Our robot's laser scanner has to look 8 degrees downward to the front, and it must shed 6.5 W through its foot. You are designing what stands between it and the steel plate below.

Datum is the middle of the scanner's foot. The foot is 65 x 65 mm, with four M3 threads, 6 mm deep, 36 mm apart across the robot and 48 mm fore and aft. The plate is level, its upper face 30 mm below the datum. It has two 5.5 mm holes, 12 mm to either side and 1.5 mm behind the datum; screws come up through them. On the left, the scanner's plug and lead hang down from 47 mm outward.

The scanner weighs 265 g, and its aim must not drift with vibration. It stands under a vented cover, out of the wet. 2,000 a year.

Heat and a steady aim both call for solid metal, so I use a block of 6061-T6 sawn from 50.8 x 63.5 mm flat bar, with the 8 degree bevel sawn on top. That makes it about 26 mm high in front and 35 mm behind. The heat costs almost nothing: 6.5 × 0.03 / (167 × 0.0032) = 0.4 K. The scanner is screwed on from below. Four 6.2 mm wells, square to the bevel, leave 6 mm of metal under the foot, so an M3 x 10 screw enters its thread by 4 mm. The wells drift backward on their way down. The block therefore sits 1.5 mm behind the scanner's middle, which leaves 1.7 mm of wall at the rear; centred, it would be 0.2. Two M5 threads, 11 mm deep, take the screws from the plate.

The part in build123d (millimetres):

```python
"""Lidar block. A heat spreader that tilts the lidar forward."""

import math
from build123d import *

def rounded(points, grow=0.0, at=Plane.XY):
    """A face through corners (u, v) or (u, v, radius), moved outward by grow."""
    corners = [Vector(p[0], p[1]) for p in points]
    turn = math.copysign(1, sum(a.cross(b).Z for a, b in zip(corners, corners[1:] + corners[:1])))
    spots = []
    for k, p in enumerate(corners):
        a, b = (p - corners[k - 1]).normalized(), (corners[(k + 1) % len(corners)] - p).normalized()
        bend = math.atan2(a.cross(b).Z, a.dot(b))
        p = p + Vector(a.Y + b.Y, -a.X - b.X) * (turn * grow / (1 + a.dot(b)))
        if len(points[k]) < 3 or not points[k][2]:
            spots.append((p,))
            continue
        r = max(points[k][2] + grow * turn * math.copysign(1, bend), 0.5)
        t = r * math.tan(abs(bend) / 2)
        spots.append((p - a * t, p + (b - a).normalized() * (r / math.cos(bend / 2) - r), p + b * t))
    edges = []
    for here, then in zip(spots, spots[1:] + spots[:1]):
        if len(here) == 3:
            edges.append(Edge.make_three_point_arc(*here))
        if (then[0] - here[-1]).length > 1e-6:
            edges.append(Edge.make_line(here[-1], then[0]))
    return at * Face(Wire(edges))


def oblong(w, h, r=0, u=0, v=0):
    """Corners of a rectangle about (u, v)."""
    return tuple((u + a * w / 2, v + b * h / 2, r) for a, b in ((-1, -1), (1, -1), (1, 1), (-1, 1)))


def prism(points, at, low, high, grow=0.0, draft=0.0):
    """The outline from low to high over the plane; it is grown by grow on the plane, and narrows upward by draft degrees."""
    slope = math.tan(math.radians(draft))
    if not draft:
        return Solid.extrude(rounded(points, grow, at.offset(low)), at.z_dir * (high - low))
    return Solid.make_loft([rounded(points, grow - slope * h, at.offset(h)).outer_wire() for h in (low, high)], ruled=True)


def rod(d, at, low, high, top=None):
    """A cylinder, or a cone from d to top, on the plane's normal."""
    if top is None:
        return Solid.make_cylinder(d / 2, high - low, at.offset(low))
    return Solid.make_cone(d / 2, top / 2, high - low, at.offset(low))


def along_z(x, y, z=0, way=1):
    return Plane((x, y, z), (1, 0, 0), (0, 0, way))


def cut(*shapes):
    add(list(shapes), mode=Mode.SUBTRACT, clean=False)


def drill(seats, d, deep, back=0.5):
    """A hole under each screw's seat."""
    cut(*(rod(d, seat, -deep, back) for seat in seats))


PITCH = {3: 0.5, 4: 0.7, 5: 0.8, 6: 1, 8: 1.25, 10: 1.5}


def tap(seats, d, deep):
    """A blind thread under each seat; its core hole runs two pitches further."""
    drill(seats, d, deep, 0)
    drill(seats, round(d - PITCH[d] + 0.01, 1), deep + 2 * PITCH[d], 0)


def mirrored(seats):
    """The seats, and their images on the robot's right."""
    flip = lambda v: (-v.X, v.Y, v.Z)
    return [*seats, *(Plane(flip(p.origin), flip(p.x_dir), flip(p.z_dir)) for p in seats)]


def spaced(at, *spots):
    return [Plane(at.from_local_coords(Vector(*spot)), at.x_dir, at.z_dir) for spot in spots]


def flipped(at):
    return Plane(at.origin, at.x_dir, -at.z_dir)


def block(w, h, low, high, r=0, u=0, v=0, at=Plane.XY):
    return prism(oblong(w, h, r, u, v), at, low, high)


SHEET = 3.04
BRIDGE_Z = 555
HOOD_PLATE_Z = BRIDGE_Z + SHEET
LIDAR_TILT = 8
LIDAR = Plane((0, -260, 588), (1, 0, 0), Vector(0, 0, 1).rotate(Axis.X, LIDAR_TILT))      # middle of the lidar's foot
LIDAR_HOLES = ((-18, -24), (18, -24), (18, 24), (-18, 24))                                # Livox Mid-360 foot: M3 on 36 x 48
LIDAR_SEATS = spaced(flipped(LIDAR.offset(-6)), *LIDAR_HOLES)
BLOCK_Y, BLOCK, BLOCK_TAP = -258.5, (50.8, 63.5), 11
BLOCK_SEATS = mirrored([along_z(12, BLOCK_Y, BRIDGE_Z, -1)])

with BuildPart() as riser:
    add(block(*BLOCK, HOOD_PLATE_Z, 620, 0, 0, BLOCK_Y))
    cut(block(200, 200, 0, 60, at=LIDAR))
    drill(LIDAR_SEATS, 3.4, 10)
    cut(*(rod(6.2, seat, 0, 40) for seat in LIDAR_SEATS))
    tap([seat.offset(-SHEET) for seat in BLOCK_SEATS], 5, BLOCK_TAP)

result = riser.part
```
